- Fixed journal for a caster wheel, and the spacer that stops the axle nut from pinching it.
- Fork legs: 37 mm apart inside when clamped. One has a 6.8 mm square hole with rounded corners, 8.6 mm across them; the other has a 6.3 mm round hole.
- A 6 mm axle passes through.
- Two plastic bushes with 9.8 mm bores turn on it. The wheel measures 36 mm over them. Each bears over the outer 7 mm of that width.
- Load: 1,962 N at worst, shared by the two bushes.
- Grease inside the hub, damp outside.
- 400,000 a year.

Steel tube, 9.5 mm across with a 1.5 mm wall, needs only sawing, tumbling and zinc plating. The 9.5 mm gives the bushes 0.3 mm of play and still covers the corners of the square hole, so the end seats all round. The 6.5 mm bore slips over the axle.

Each bush's force of 981 N acts about 5.3 mm from the middle of a leg. That bends the tube at roughly 78 MPa even without help from the axle, so mild steel will do.

The length is 37 mm with square ends. The nut can be drawn up hard on leg, sleeve and leg, and the wheel keeps its 1 mm of float.

The part in CadQuery (millimetres):

```python
"""Sleeve. The wheel's journal, clamped between the legs"""

import cadquery as cq

SHEET = 2.5
FORK_W = 42
SLEEVE_D, SLEEVE_WALL, SLEEVE_L = 9.5, 1.5, FORK_W - 2 * SHEET

sleeve = (
    cq.Workplane("XY")
    .circle(SLEEVE_D / 2)
    .circle(SLEEVE_D / 2 - SLEEVE_WALL)
    .extrude(SLEEVE_L / 2, both=True)
)

result = sleeve
```
